With the hand on a flagon's handle, the thumb opens the lid through this lever. Positions are behind the jug's axis and above the rim.

- **Lid, brass, to be joined at low heat:** 88 mm across; brim top 2 mm high at the edge and 3.6 mm at radius 36, then a convex ring passing 8.2 mm at radius 33.2.
- **Hinge axis:** 63 mm behind, 9 mm above. The handle has a 7.3 mm slot between two cheeks, 15 mm wide overall and rounded at 5 mm radius. The pin is 3.9 mm.
- **Stop:** the top of the handle, about 12 mm below the rim at 95 mm behind the axis. The lid should meet it at 95°.

The lid's weight puts 0.12 Nm on the hinge. The thumb may need 10 N at most, drawing back or pressing down, and may push with 100 N at the stop. Stay within 49 mm above the rim. Tinned outside; 1,500 a year.

The thumb force fixes where the lever ends. I centre a scroll of 4.5 mm radius 33.5 mm above and 14 mm behind the pin. Drawing back takes 120 / 33.5 = 3.6 N, and pressing straight down 120 / 14 = 8.6 N. At 95° the same scroll lands on the handle, so a 100 N push down on it passes mostly into the handle, with at most about a third left for the hinge.

The lever is 15 mm wide, with five reeds on the scroll for grip. It is brass CC754S, gravity cast between front and back halves and two side plates.

The middle knuckle is milled to 7 mm, for 0.15 mm of play each side. Its 4 mm reamed bore leaves a 3 mm wall. Pockets beside it clear the handle's cheeks. In front, a tang reaches over the brim and onto the ring. It is milled to the lid's shape with 0.1 mm for solder.

CAD program (build123d, mm):

```python
"""Thumbpiece."""

import functools
import math
from build123d import *

SEAM = 0.1  # room for solder between machined faces; the tin goes on after soldering


def crown(radius, edge, top):
    """Edge, middle and top of a spherical cap's profile."""
    ball = (radius ** 2 + (top - edge) ** 2) / (2 * (top - edge))
    return [(radius, edge), (radius / 2, top - ball + math.sqrt(ball ** 2 - radius ** 2 / 4)), (0, top)]


LID_R, BRIM_T = 44, 2
RING = [(36, 3.6), (33.2, 8.2), (29, 11.2)]
COVE = [(28.5, 12.2), (22.5, 14), (18, 17.4)]
DOME = crown(15.5, 18.6, 24.5)
COVE_STEP = (17.5, 18.3)
PIN_Y, PIN_Z = 63, 9
HINGE_BORE = 4
KNUCKLE_R = 5
KNUCKLE_W = 7
KNUCKLE_ROOM = 1.2
RELIEF_L, RELIEF_R = 19, 3.5  # beside the moving knuckle, for the cheeks
THUMB_W, REEDS, REED_DEPTH = 15, 5, 0.9
SCROLL_AT, SCROLL_R = (77, 42.5), 4.5
TANG = [(LID_R + 1, BRIM_T + SEAM), (RING[0][0], BRIM_T + SEAM), (32, 7), (32.5, 9), (52, 10.5)]
THUMB_LOWER = [TANG[-1], (62, 17.5), (63, 27.3)]
THUMB_UPPER = [(64, 29.3), (68.5, 33.5), (69.3, 39)]
THUMB_HEAD = [(70, 40.4), (72.5, 40.7), (73.5, 43.5), (77, 44)]
THUMB_BACK = [(77.5, 39), (68.5, 24), (PIN_Y + KNUCKLE_R, PIN_Z)]


@functools.cache
def lid_outside():
    """The lid as a solid; the thumbpiece is saddled on it."""
    with BuildPart() as form:
        with BuildSketch(Plane.XZ):
            with BuildLine():
                Polyline(DOME[-1], (0, 0), (LID_R, 0), (LID_R, BRIM_T), RING[0])
                ThreePointArc(RING)
                Line(RING[-1], COVE[0])
                ThreePointArc(COVE)
                Polyline(COVE[-1], COVE_STEP, DOME[0])
                ThreePointArc(DOME)
            make_face()
        revolve(axis=Axis.Z)
    return form.part


def thumbpiece_casting():
    under = (PIN_Y, PIN_Z - KNUCKLE_R)
    with BuildPart() as casting:
        with BuildSketch(Plane.YZ):
            with BuildLine():
                Polyline(under, *TANG)
                ThreePointArc(THUMB_LOWER)
                Line(THUMB_LOWER[-1], THUMB_UPPER[0])
                ThreePointArc(THUMB_UPPER)
                Polyline(THUMB_UPPER[-1], *THUMB_HEAD, THUMB_BACK[0])
                ThreePointArc(THUMB_BACK)
                RadiusArc(THUMB_BACK[-1], under, KNUCKLE_R)
            make_face()
        extrude(amount=THUMB_W / 2, both=True)
        with BuildSketch(Plane((0, *SCROLL_AT))):
            with BuildLine():
                half, root = THUMB_W / 2, SCROLL_R - REED_DEPTH
                Polyline((-half, root), (-half, 0), (half, 0), (half, root))
                for k in range(REEDS):
                    ThreePointArc([(THUMB_W * (k + j / 2) / REEDS - half, r) for j, r in enumerate((root, SCROLL_R, root))])
            make_face()
        revolve(axis=Axis((0, *SCROLL_AT), (1, 0, 0)))
    return casting.part


with BuildPart() as thumbpiece:
    add(thumbpiece_casting())
    add(Pos(0, SEAM, SEAM) * lid_outside(), mode=Mode.SUBTRACT)
    with BuildSketch(Plane.XY.offset(PIN_Z + KNUCKLE_R + KNUCKLE_ROOM)):
        with Locations([(side * (KNUCKLE_W + THUMB_W) / 2, PIN_Y) for side in (1, -1)]):
            RectangleRounded(THUMB_W, RELIEF_L, RELIEF_R)
    extrude(amount=-RELIEF_L, mode=Mode.SUBTRACT)
    with Locations(Plane((0, PIN_Y, PIN_Z), z_dir=(1, 0, 0))):
        Hole(HINGE_BORE / 2)

result = thumbpiece.part
```
